We need the plate that keeps a turning ring on its seat in a prosthetic elbow. Zero is the seat's face, on the ring's axis.

- Seat: 42 mm bore, 55 mm outside, with eight M3 threads at radius 24.7, the first at 22.5° from +X.
- Turning ring: starts at 55.15 mm, its top 0.15 mm below zero; it rubs on the plate, greased.
- A threaded ring of 63.1 mm bore is lowered over the plate and turns round it.
- A cover lies on top. Its tapered peg, 4 mm at the root, enters at X 25.7. Two snap tabs, 6 mm wide, pass down the bore at ±Y and reach radius 21.5. An O-ring lies on the plate's rim, from 60.5 mm outward.

The ring tilts with 70 N m and pulls with 230 N. Height up to 4 mm. 1,500 a year.

Tilt and pull lift one side of the rim with about 70,000 / 60 + 230 = 1.4 kN, 4.7 mm outside the screw circle. At 3 mm thick, with two screw pitches carrying it and their countersinks taken off, that is about 170 MPa. 6061-T6 yields at 276 MPa, so a dearer alloy isn't needed.

The plate is turned from tube, faced underneath, then drilled and notched. It is hard anodised, because the ring runs under it. The outside is 62.5 mm: 0.3 mm a side inside the threaded ring, and wide enough to carry the O-ring.

The screws are countersunk flush, so the cover lies flat. The peg's hole is 4.1 mm. Two notches, 8 mm wide, widen the bore to 43.6 mm, so the tabs pass with 0.3 mm to spare.

The model, in CadQuery:

```python
"""Top plate. The seat's face, which is zero in the brief, lies at Z = 24 here."""

import cadquery as cq

RING_BORE = 63.1
SEAT_TOP = 24
PLATE_TOP = 27
SEAT_BORE = 42
SCREW_CIRCLE, PLATE_SCREWS, SNAP_GROOVE = 24.7, 8, (17.8, 20.3, 43.6)

COUNTERSUNK_HEAD = {3: 6.72, 4: 8.96}  # ISO 10642
CLEARANCE = {2.5: 2.9, 3: 3.4, 4: 4.5}

COVER_R = RING_BORE / 2 - 0.3
COVER_PEG, COVER_PEG_D = (SCREW_CIRCLE + 1, 0), 4
TAB_NOTCH = (8, SNAP_GROOVE[2], 1.2)  # the cover's snap tabs pass through

notch_width, notch_length, notch_radius = TAB_NOTCH
notch = (
    cq.Workplane("XY", origin=(0, 0, SEAT_TOP))
    .rect(notch_width, notch_length)
    .extrude(PLATE_TOP - SEAT_TOP)
    .edges("|Z")
    .fillet(notch_radius)
)

result = (
    cq.Workplane("XY", origin=(0, 0, SEAT_TOP))
    .circle(COVER_R)
    .circle(SEAT_BORE / 2)
    .extrude(PLATE_TOP - SEAT_TOP)
    .faces(">Z")
    .edges(cq.selectors.RadiusNthSelector(0))
    .chamfer(0.3)
    .faces(">Z")
    .workplane(origin=(0, 0, PLATE_TOP))
    .polarArray(SCREW_CIRCLE, 180 / PLATE_SCREWS, 360, PLATE_SCREWS)
    .cskHole(CLEARANCE[3], COUNTERSUNK_HEAD[3], 90)
    .pushPoints([COVER_PEG])
    .hole(COVER_PEG_D + 0.1)
    .cut(notch)
)
```
